- **Job:** closes a KF40 vacuum port and carries one liquid tube through its centre. The datum is the sealing face.
- **Centring ring:** enters a recess 41.2 mm across and 2.5 mm deep in the sealing face. Its O-ring seals on the flat land outside the recess.
- **Clamp:** closes over a 55 mm outside diameter, a rim 3.0 mm deep from the datum, and a back that tapers at 15 degrees to the face.
- **Tube:** stainless steel, 6.35 mm outside, 0.9 mm wall. It is pushed in from the back, square to the face, and joined permanently and leak-tight.
- **Loads:** atmospheric pressure on the back, and a bending moment of 2.0 N m from the tube.
- **Environment:** vacuum to 1e-8 mbar on the recessed side, with no trapped gas; bake-out at 150 °C.
- **Quantity:** 500 a year.

The port standard settles most of the outline; the thickness, the hole and the tube joint are left to choose.

I turn the flange from 304 bar, which welds readily to the stainless tube. Land, recess, rim and hole are cut in one grip, so the hole is true to the seal. It is too short to hold the tube square: 0.05 mm of play over 2.3 mm lets the tube lean by over a degree, so the weld fixture clamps the land and holds the tube square in a collet. The taper is cut second, in soft jaws.

A thickness of 5.1 mm leaves a 2.6 mm floor behind the recess. The tube's moment stresses it to roughly 6 × 2,000 / (20.6 × 2.6²) = 86 MPa, about two fifths of yield; atmospheric pressure adds little.

The hole is 6.4 mm, a close fit that locates the tube for one weld on the vacuum side. The air side stays unwelded, so no gas is shut in the gap. A 0.3 mm chamfer at the back guides the tube in. The land's two edges are broken by 0.2 mm, and the recess has a 0.4 mm root radius.

The part in build123d (millimetres):

```python
"""Flange."""

from math import radians, tan
from build123d import *

FLANGE_D = 55
RIM_T = 3
RECESS_D = 41.2
RECESS_DEPTH = 2.5
FLANGE_T = 5.1
CLAMP_ANGLE = 15  # taper of the back
FLANGE_HOLE = 6.4  # weld fit, reamed 0.05 over the lot of tube in hand
LEAD_IN = 0.3  # chamfer where a tube enters
EDGE = 0.2  # break of the outer edges
ROOT_R = 0.4  # radius in turned shoulders


def slope(angle):
    return tan(radians(angle))


FLANGE_BACK_D = FLANGE_D - 2 * (FLANGE_T - RIM_T) / slope(CLAMP_ANGLE)


def ring(builder, d, z):
    """The round edge of that diameter at that height."""
    return builder.edges().filter_by(GeomType.CIRCLE).sort_by_distance((d / 2, 0, z))[0]


with BuildPart() as flange:
    with BuildSketch(Plane.XZ):
        Polygon((0, -FLANGE_T), (FLANGE_BACK_D / 2, -FLANGE_T), (FLANGE_D / 2, -RIM_T),
                (FLANGE_D / 2, 0), (0, 0), align=None)
    revolve(axis=Axis.Z)
    CounterBoreHole(FLANGE_HOLE / 2, RECESS_D / 2, RECESS_DEPTH)
    chamfer([ring(flange, FLANGE_D, 0), ring(flange, RECESS_D, 0)], EDGE)
    chamfer(ring(flange, FLANGE_HOLE, -FLANGE_T), LEAD_IN)
    fillet(ring(flange, RECESS_D, -RECESS_DEPTH), ROOT_R)

result = flange.part
```
